The lower half of a drone's 16-litre tank swings unless something beside it holds it; on the right that is this rail, welded between two legs. Datum is the frame's centre on the floor. At 280 mm height the legs, sloping 20 mm tubes of 6061, pass x = 193 mm at y = -273 and y = 187 mm. The tank's wall is at x = 106 mm. Its tab is held by a saddle clip for 16 mm round, which must find the rail at x = 124 mm, y = -62 mm, running fore and aft. Tilted hard, the full tank pushes sideways there with 70 N. The welded gear is heat-treated and coated together, 300 sets a year.

A straight tube from leg to leg would pass 69 mm too far out for the clip. So the rail runs inward from each leg at 40°, and then fore and aft at x = 124 mm, which leaves 10 mm to the tank.

The clip asks for 16 mm round; I choose a 1.5 mm wall. With the ends taken as free to turn, 70 N at the clip gives 8 N m over the 460 mm span, and on 227 mm³ that is 35 MPa.

Both bends have a 40 mm radius and leave about 266 mm of straight tube, so the clip has room to shift with the tank's moulding tolerance.

The ends are notched to the sloping 20 mm legs so that the weld has an even gap. The tube is 6061 like the legs, bent in T4 and aged with the finished gear.

The legs close both ends of the rail, and without a vent the air heated inside would blow out through the last weld. So it has two 4 mm holes through the lower wall only, drilled before welding. Each lies 40 mm along the rail from a leg's axis, which keeps it about 30 mm clear of the notched end. There the sideways push hardly strains the tube, and the wash before coating can drain.

CAD program (CadQuery, mm):

```python
"""Right tank rail."""

import math
import cadquery as cq

ROTOR_CIRCLE = 1640
FRONT_HEADING, REAR_HEADING = 63, 66  # of the arms, from +x
LEG_X = 161  # the legs are bolted up into the outer front and rear clamps
LEG_D = 20
LEG_KNEE_Z = 440
SKID_X = 246
LEG_SPLAY = (136, 95)
SLEEVE_D = 36
BAR_D = 16
BAR_WALL = 1.5
RAIL_X = 124
RAIL_Z = 280
RAIL_ANGLE = 40
RAIL_BEND = 40
VENT_D, VENT_AT = 4, 40  # drilled before welding; along the rail from each leg's axis


def tan(degrees):
    return math.tan(math.radians(degrees))


def cos(degrees):
    return math.cos(math.radians(degrees))


def sin(degrees):
    return math.sin(math.radians(degrees))


FRONT, REAR = 0, 1
# each knee is where its arm's axis, running in from the rotor, crosses LEG_X
ARM_REACH = ROTOR_CIRCLE / 2 * cos(60) - LEG_X
ROTOR_Y = ROTOR_CIRCLE / 2 * sin(60)
KNEES = [
    cq.Vector(LEG_X, s * (ROTOR_Y - ARM_REACH * tan(heading)), LEG_KNEE_Z)
    for heading, s in ((FRONT_HEADING, -1), (REAR_HEADING, 1))
]
HEELS = [cq.Vector(SKID_X, knee.y + s * splay, SLEEVE_D / 2) for knee, splay, s in zip(KNEES, LEG_SPLAY, (-1, 1))]
LEG_WAYS = [(heel - knee).normalized() for knee, heel in zip(KNEES, HEELS)]


def on_leg(end, z):
    """The axis of a right leg at that height."""
    return KNEES[end] + LEG_WAYS[end] * ((z - LEG_KNEE_Z) / LEG_WAYS[end].z)


def cope(end, z):
    """The leg that a bar's end is cut to."""
    return cq.Solid.makeCylinder(LEG_D / 2, 4 * LEG_D, on_leg(end, z) - LEG_WAYS[end] * (2 * LEG_D), LEG_WAYS[end])


RAIL_ENDS = [on_leg(end, RAIL_Z) for end in (FRONT, REAR)]
RAIL_BENDS = [cq.Vector(RAIL_X, p.y + s * (p.x - RAIL_X) / tan(RAIL_ANGLE), RAIL_Z) for p, s in zip(RAIL_ENDS, (1, -1))]
RAIL_WAYS = [(bend - leg).normalized() for leg, bend in zip(RAIL_ENDS, RAIL_BENDS)]  # inward from each leg

setback = RAIL_BEND * tan(RAIL_ANGLE / 2)  # from a bend's corner to its tangent points
front_arc, rear_arc = [bend - way * setback for bend, way in zip(RAIL_BENDS, RAIL_WAYS)]

path = (
    cq.Workplane("XY", origin=(0, 0, RAIL_Z))
    .moveTo(RAIL_ENDS[FRONT].x, RAIL_ENDS[FRONT].y)
    .lineTo(front_arc.x, front_arc.y)
    .tangentArcPoint((RAIL_X, RAIL_BENDS[FRONT].y + setback), relative=False)
    .lineTo(RAIL_X, RAIL_BENDS[REAR].y - setback)
    .tangentArcPoint((rear_arc.x, rear_arc.y), relative=False)
    .lineTo(RAIL_ENDS[REAR].x, RAIL_ENDS[REAR].y)
    .wire()
)

rail = (
    cq.Workplane(cq.Plane(origin=RAIL_ENDS[FRONT], xDir=(0, 0, 1), normal=RAIL_WAYS[FRONT]))
    .circle(BAR_D / 2)
    .circle(BAR_D / 2 - BAR_WALL)
    .sweep(path)
)
for end in (FRONT, REAR):
    rail = rail.cut(cq.Workplane(obj=cope(end, RAIL_Z)))

vents = [leg + way * VENT_AT for leg, way in zip(RAIL_ENDS, RAIL_WAYS)]
rail = rail.cut(
    cq.Workplane("XY", origin=(0, 0, RAIL_Z))
    .pushPoints([(p.x, p.y) for p in vents])
    .circle(VENT_D / 2)
    .extrude(-BAR_D)  # the lower wall only
)

result = rail
```
